A robot vacuum's fan draws air in and blows it out through the same flat top, and one part has to seal both openings against the duct above. With the centre of the 26 mm inlet as datum, the outlet lies within x 14.5 to 32.3 mm and y 17 to 34 mm. The casing's top ends at x = 35.3 and y = 37 mm beside the outlet and reaches at least 30 mm from the inlet's centre elsewhere. The duct's flat underside is 2 mm above, with a 27 mm hole over the inlet. The two sides differ by 4 kPa, and the fan sits in soft rubber and trembles. 100,000 are needed each year.

The leak that matters most is from outlet straight back to inlet, because it costs suction and nobody sees it. One sheet with two holes covers the whole bridge between them, at least 9.2 mm wide, where two separate rings would leave a joint.

I cut it from 3 mm skinned foam. In the 2 mm gap it is squeezed by a third, enough to follow the fan's trembling without passing it hard to the duct. At 8 kPa over some 1,650 mm² it presses the fan down with at most 13 N, which its mount can bear. The inlet's hole is 27 mm, like the duct's, so no foam hangs into the stream. The rim is 5.5 mm wide beside the inlet and 3 mm beside the outlet, where the casing ends. Corners of 4 mm radius help the steel-rule die cut cleanly.

CAD program (build123d, mm):

```python
"""Fan seal. Seals the fan's eye and its outlet against the duct."""

import math
from build123d import *

DRAFT = 0.6
CUT = Mode.SUBTRACT
FAN_EYE = 26


def rect(x0, x1, y0, y1, r=0):
    with BuildSketch(mode=Mode.PRIVATE) as outline:
        with Locations(((x0 + x1) / 2, (y0 + y1) / 2)):
            RectangleRounded(abs(x1 - x0), abs(y1 - y0), r) if r else Rectangle(abs(x1 - x0), abs(y1 - y0))
    return outline.face()


def disc(centre, d):
    return Face(Wire.make_circle(d / 2)).moved(Location(centre))


def poly(points, r=0):
    with BuildSketch(mode=Mode.PRIVATE) as outline:
        Polygon(*points, align=None)
        if r:
            fillet(outline.vertices(), r)
    return outline.face()


def rise(outlines, start, end, mode=Mode.ADD, draft=DRAFT, plane=Plane.XY):
    """Extrudes outlines from start to end along the plane's normal; they narrow by the draft on the way."""
    way = plane.z_dir * math.copysign(1, end - start)
    faces = [f.moved(plane.offset(start).location) for outline in (outlines if isinstance(outlines, list) else [outlines]) for f in outline.faces()]
    solids, root = [Solid.extrude(f, way * abs(end - start)) for f in faces], Plane(plane.offset(start).origin, z_dir=way)
    if draft:
        solids = [s.draft([f for f in s.faces() if abs(f.normal_at().dot(way)) < 0.5], root, draft) for s in solids]
    add(solids, mode=mode)


def flat(outlines, start, end, mode=Mode.ADD, plane=Plane.XY):
    rise(outlines, start, end, mode, 0, plane)


FAN_OUTLET = (14.5, 32.3, 17, 34)


def fan_outlet(grow):
    x0, x1, y0, y1 = FAN_OUTLET
    return rect(x0 - grow, x1 + grow, y0 - grow, y1 + grow, 1 + grow)


def gasket(outline, opening, thickness):
    with BuildPart() as sheet:
        flat(outline, 0, thickness)
        if opening:
            flat(opening, 0, thickness, CUT)
    return sheet.part


(x0, x1, y0, y1), r = FAN_OUTLET, FAN_EYE / 2 + 6
outline = poly([(-r, -r), (r, -r), (x1 + 3, y0 - 5), (x1 + 3, y1 + 3), (x0 - 5, y1 + 3), (-r, r)], 4)

result = gasket(outline, [disc((0, 0), FAN_EYE + 1), fan_outlet(0)], 3)
```
